Two lengths of slotted aluminium mast, 30 × 60 mm, meet end to end. Dowels locate them; this piece holds them together from inside a slot. Three slots get one each.

- Slot, measured from the mast's face: opening 8.2 wide through lips 2.2 thick; behind them 16.5 wide down to 4.75 deep, then narrowing at 45° to 8 wide at the floor, 9 deep.
- Nothing may stand out of the front slot. The two slots in the outer face have room for screw heads.
- Load: a belt over the upper mast's top pulls it down with 400 N, 10 mm beyond its inner face, so the joint tries to open at the outer face, 30 mm away.
- The upper mast comes off for transport, with hand tools and many times.
- 900 a year.

Screws that push against the slot's floor can jack a bar out against the lips, so the mast needs no holes. The bar is 100 × 11 × 5 mm, sawn from 12 × 5 bright flat S235 and milled to width, as 11 isn't a stock size, with four M5 threads at ±12 and ±36 mm, two for each mast. Steel threads stand repeated use better than aluminium ones, and zinc keeps rust away.

Under the lips the bar reaches 7.2 mm deep, where the slot is still 11.6 wide, so 11 fits. It overlaps each lip by 1.4 mm.

At 1 N m a screw pushes 1 / (0.2 × 0.005) = 1 kN. Two of them press the lips with 2,000 / (2 × 1.4 × 50) = 14 MPa, and friction at 0.15 holds 300 N. The lips also bend, as the bar bears 3.45 mm from their roots: 1,000 × 3.45 / (50 × 2.2² / 6) = 86 MPa, half of the 170 MPa at which the mast's 6063-T6 may yield. Don't tighten further: 2 N m would use up all of it. The belt's pull needs only 400 × 10 / 28 = 143 N from the two outer bars together. Set screws keep the front slot flush.

The part in build123d (millimetres):

```python
"""Joining bar. Lies under a slot's lips across the mast's joint; its screws jack it against them."""

from build123d import *

PX = (1, 0, 0)
PY = (0, 1, 0)
NZ = (0, 0, -1)
FROM_BASE = (Align.CENTER, Align.CENTER, Align.MIN)
JOINER_L, JOINER_W, JOINER_T, JOINER_HOLES = 100, 11, 5, (-36, -12, 12, 36)


def facing(point, way, along=None):
    """A place whose z axis points that way."""
    return Location(Plane(point, x_dir=along or (PY if way[0] else PX), z_dir=way))


def pegs(points, way, d, length, mode=Mode.ADD):
    with Locations(*[facing(point, way) for point in points]):
        Cylinder(d / 2, length, align=FROM_BASE, mode=mode)


def holes(points, way, d, depth):
    pegs(points, way, d, depth, Mode.SUBTRACT)


def brick(x0, x1, y0, y1, z0, z1, mode=Mode.ADD):
    with Locations(((x0 + x1) / 2, (y0 + y1) / 2, (z0 + z1) / 2)):
        Box(abs(x1 - x0), abs(y1 - y0), abs(z1 - z0), mode=mode)


with BuildPart() as part:
    brick(-JOINER_L / 2, JOINER_L / 2, -JOINER_W / 2, JOINER_W / 2, -JOINER_T / 2, JOINER_T / 2)
    holes([(x, 0, JOINER_T / 2) for x in JOINER_HOLES], NZ, 5, JOINER_T)

result = part.part
```
